Inside a meter cabinet, upright aluminium bars take current from level copper bars behind them. Where two cross, there are 25 mm between their faces, and something has to carry the current over.

Measure from the middle of the crossing. The copper bar is 63.5 mm tall, the upright one 40 mm wide. Two M8 bolts, 13 mm above and below the middle, clamp the whole stack from the front. Each crossing feeds three tenants with 225 A breakers, so allow 675 A.

The neutral's crossing lies in a 53 x 63 mm window (width by height) of an earthed steel sheet, and needs 5.5 mm of air all round. That leaves you 42 x 52 mm.

The cabinet is close to its weight limit, so grams count. There are four crossings in each, or 8,000 a year.

One solid block, 40 x 50 x 25 mm, bridges the gap. It is as wide as the upright bar and 50 mm tall, which keeps 6.5 mm of air to the steel window. Less its two 9 mm holes, each face has 1,873 mm², so 675 A cross it at 0.36 A/mm².

With so much area, copper isn't needed. In aluminium 6101-T6, an alloy made for conductors, the block weighs 126 g; in copper it would be 420 g. Over four crossings that saves about 1.2 kg.

Bare aluminium against copper would corrode and the joint would heat up, so the block is tinned.

It needs no tool of its own: flat bar is sawn to length, drilled in a jig and tumbled to take off the burrs, which would hold the faces apart.

The model, in build123d:

```python
"""Riser spacer."""

import math
from build123d import *

BUS_T, BUS_D = 8, 49
M8_CLEAR = 9
RISER_W = 40
RISER_D = 82
JOINT_HALF, SPACER_L = 13, 50
CUT = Mode.SUBTRACT
UP = (Align.CENTER, Align.CENTER, Align.MIN)


def standing(plane, places, z0, z1):
    return [plane.location * Pos(x, y, z0) * Rot(0 if z1 > z0 else 180, 0, 0) for x, y in places]


def pegs(d, z0, z1, places=((0, 0),), draft=0, mode=Mode.ADD, plane=Plane.XY):
    """Rounds, full size at z0 and narrowing toward z1 by the draft."""
    h = abs(z1 - z0)
    with Locations(*standing(plane, places, z0, z1)):
        if draft:
            Cone(d / 2, d / 2 - h * math.tan(math.radians(draft)), h, align=UP, mode=mode)
        else:
            Cylinder(d / 2, h, align=UP, mode=mode)


def holes(d, z0, z1, places=((0, 0),), draft=0, plane=Plane.XY):
    pegs(d, z0, z1, places, draft, CUT, plane)


SPACER_H, SPACER_HOLES = RISER_D - BUS_D - BUS_T, [(0, -JOINT_HALF), (0, JOINT_HALF)]

with BuildPart() as spacer:
    Box(RISER_W, SPACER_L, SPACER_H, align=UP)
    holes(M8_CLEAR, 0, SPACER_H, SPACER_HOLES)

result = spacer.part
```
